A safety scanner inside a robot's corner looks out through a slot in the covers. Behind the slot a wall must hide and shield the inside without blocking the view.

Datum: the scanner's axis, with x toward the robot's far end and y across to its other side, in mm.

- The scanner must keep at least 270° free.
- The near cover's inner face is at y = -49; its slot ends at x = 513. The cover is 1.9 mm thick.
- The far cover's inner face is at y = 671; its slot ends at x = 102.
- Floor and roof of the duct are steel plates, 32 mm apart.
- Behind the wall, a battery case has its corner at (56, 454), and a moving castor mount has its corner at (134, 14).
- The scanner's hood is Ø58.
- The wall bears no load but the knocks of fitting.
- Air from -25 to 45 °C.
- Two go into each robot: 100 a year.

The wall has to pass just behind the scanner's two limiting sight lines and just in front of the battery. A bent strip can follow that path. I cut it from 1.52 mm DC01, 32 mm wide, and weld it between floor and roof.

Three bends join four straights, through (519, -47), (81, 9), (12, 101), (70, 621) and (104, 670.5). The first end lies 6 mm past the near slot and the last 2 mm past the far one, so neither slot shows a gap.

The long straight leans back toward the far side. It passes the battery's corner with about 3 mm to spare and sets one edge of the view at 83.6°. The near slot's end sets the other, about 5.7° outside the x axis. That leaves just over 270°.

Near the scanner the wall stands 70 mm from the axis, well clear of the hood. All bends have a 3 mm inside radius, so one tool makes them.

The part in OpenSCAD (millimetres):

```openscad
// Duct wall. The origin is the robot's middle, on top of the duct's floor; the scanner's axis stands at x = -731, y = -311.

$fn = 96;

LENGTH = 1639;
WIDTH = 771;
GAUGE_16 = 1.52;
BUMPER_OUT = 23.5;
HALF_L = LENGTH / 2 - BUMPER_OUT;
HALF_W = WIDTH / 2 - BUMPER_OUT;
BODY_R = 133;
CORNER_X = HALF_L - BODY_R;
COVER_TAIL = 20;
SEAM_X = CORNER_X - COVER_TAIL;
SLOT_Z0 = 131;
SLOT_Z1 = 163;
SLOT_END = -218;
SLOT_TAIL = 14;
DUCT_END = SLOT_TAIL + 2 - SEAM_X;
DUCT_WALL = [[SLOT_END + 6, 4 - HALF_W], [-650, -302], [-719, -210], [-661, 310], [DUCT_END, HALF_W - 2.5]];  // back wall of the scan slot: it leaves each scanner over 270 degrees
DUCT_BEND_R = 3;

function right(way) = [way.y, -way.x];

// An arc that turns clockwise from way a to way b.
function bend(centre, r, a, b) =
    let (start = atan2(a.x, -a.y), turn = acos(a * b), steps = ceil(turn * $fn / 360))
    [for (k = [0:steps]) let (t = start - turn * k / steps) centre + r * [cos(t), sin(t)]];

// The edge of a strip that is bent along a line of points; it lies to the right of that line, and so do its bends.
module bent_strip(points, thickness, radius) {
    last = len(points) - 1;
    ways = [for (i = [0:last - 1]) let (d = points[i + 1] - points[i]) d / norm(d)];
    centres = [for (i = [1:last - 1]) let (a = ways[i - 1], b = ways[i])
        points[i] + (right(a) + right(b)) / (1 + a * b) * (radius + thickness)];
    outer = [for (i = [1:last - 1]) each bend(centres[i - 1], radius + thickness, ways[i - 1], ways[i])];
    inner = [for (i = [1:last - 1]) each bend(centres[i - 1], radius, ways[i - 1], ways[i])];
    polygon(concat(
        [points[0]],
        outer,
        [points[last], points[last] + right(ways[last - 1]) * thickness],
        [for (i = [len(inner) - 1:-1:0]) inner[i]],
        [points[0] + right(ways[0]) * thickness]
    ));
}

linear_extrude(SLOT_Z1 - SLOT_Z0)
    bent_strip(DUCT_WALL, GAUGE_16, DUCT_BEND_R);
```
